Wanted: a bearing for an 11.94 mm handwheel shaft where it enters a greased gearbox, one for each of 4,000 valves a year. Take the outer face of the bearing lug as zero. Inward, the lug has a 14 mm bore and is 13.9 mm thick; a thrust washer works on its inner face, which must stay clear. Outward, the shaft runs through a 16 mm hole formed by the two halves of the gearbox, 37 mm long, whose seam is not tight there by itself. The seam's gasket ends against the bearing 8 mm out, where rain must also be kept from creeping along its outside. An O-ring on the shaft, 23 mm out, needs a smooth 12 mm bore. The worm loads the lug end with up to 2.4 kN sideways.

One sleeve does three jobs: it carries the shaft, gives its O-ring a bore to run in, and gives the gasket something round to end on. Phosphor bronze suits a slow, greased shaft, and turning bore and seat in one chucking keeps them true.

The seat is 14.03 mm across, a light press fit, and 13.5 mm long, so it stops 0.4 mm short of the washer's face. Its pressure is 2,400 N / (12 × 13.5 mm²) = 15 MPa.

Outside the lug the sleeve grows to 15.8 mm, and that shoulder sets the pressing depth. It runs 33 mm out with 0.1 mm of air all round, so the gearbox halves close without pinching it.

At 8 mm a groove, 13.6 mm across at the bottom, holds a 13 × 1.5 mm O-ring squeezed by a fifth. That leaves a 0.8 mm wall, which a hard sideways pull on the wheel also bends; this is to be tested.

The part in OpenSCAD (millimetres):

```openscad
// Long bush.

$fn = 96;

CHANNEL = [[-39, 20], [54, 20], [54, 90], [38, 106], [-22, 106], [-39, 90]];  // corners of the gasket's line round the worm, x and y from the valve's stem, as is LUG_FROM; it meets the bush at x = -39
SHAFT_D = 12;
SEAT_BORE = 16;
LUG_FROM = -31;
LUG_BORE = 14;
BUSH_D = LUG_BORE + 0.03;
LONG_BUSH_SEAT = 13.5;
SLEEVE_D = SEAT_BORE - 0.2;  // the long bush runs on through the split boss
SLEEVE_L = 33;
SHAFT_GROOVE_W = 2.1;
BUSH_RING = LUG_FROM - CHANNEL[0][0];  // for an O-ring 13 x 1.5 round the long bush, between the gasket's ends
BUSH_GROOVE_D = 13.6;

// A solid of revolution about z from [radius, z] corners.
module turned(points) {
    rotate_extrude()
        polygon(points);
}

function ring_groove(r, z, d, w) =
    [[r, z - w / 2], [d / 2, z - w / 2], [d / 2, z + w / 2], [r, z + w / 2]];

// A bush whose seat is pressed in from z = start up to a shoulder at z = 0; outside is what follows it, up to z = end.
module worm_bush(start, end, outside) {
    bore = SHAFT_D / 2;
    r = BUSH_D / 2;
    way = end > start ? 1 : -1;
    turned(concat(
        [
            [bore, start + way * 0.5],
            [bore + 0.5, start],
            [r - 0.4, start],
            [r, start + way * 0.4],
            [r, 0]
        ],
        outside,
        [
            [bore + 0.5, end],
            [bore, end - way * 0.5]
        ]
    ));
}

r = SLEEVE_D / 2;

worm_bush(-LONG_BUSH_SEAT, SLEEVE_L, concat(
    [[r, 0]],
    ring_groove(r, BUSH_RING, BUSH_GROOVE_D, SHAFT_GROOVE_W),
    [[r, SLEEVE_L]]
));
```
